A leather neck strap is folded back on itself round a bar, and this stud fastens the end to the main strand. There are two per pair of binoculars, so 8,000 a year.

The strap is 9 mm wide, and each of the two layers is 1.5 mm thick. Both have a 3 mm hole at the stud, with a slit running 4.5 mm along the strap from the hole's centre, on the side away from where the stud bears.

A snag pulls the strap with 75 N; the fold halves that, so the stud carries 37.5 N across its length. It has to go in by hand, without tools or loose pieces, and not work out while the strap flexes. It lies in the open, in rain and against clothes.

With no tools allowed, the leather does the fastening: the stud is one solid piece that is buttoned through the slits.

Its inner head is a cone, 2.4 mm at the tip and 6 mm at the base. The tip finds the hole and the slope spreads the slit. The flat shoulder behind it then bears on the leather and resists coming back. The outer head is a plain disc, 7 × 0.8 mm, too wide to follow through.

Between the heads a 3 mm neck fills the holes. It is 3.2 mm long, which leaves 0.2 mm over the two layers. The layers pull on it about 1.7 mm apart, so 37.5 N bends it with 64 N·mm, or 24 MPa.

That is little for brass C360, which turns quickly from bar and does not rust. Tumbling takes off the sharp edges.

CAD program (OpenSCAD, mm):

```openscad
// Strap stud.

$fn = 96;

STUD_D = 7;
STUD_T = 0.8;
STUD_NECK = 3;
STUD_GRIP = 3.2;
BARB_D = 6;
BARB_TIP = 2.4;
BARB_Z = [-1.6, -0.4];

rotate_extrude()
    polygon([
        [0, BARB_Z[0]],
        [BARB_TIP / 2, BARB_Z[0]],
        [BARB_D / 2, BARB_Z[1]],
        [BARB_D / 2, 0],
        [STUD_NECK / 2, 0],
        [STUD_NECK / 2, STUD_GRIP],
        [STUD_D / 2, STUD_GRIP],
        [STUD_D / 2, STUD_GRIP + STUD_T],
        [0, STUD_GRIP + STUD_T],
    ]);
```
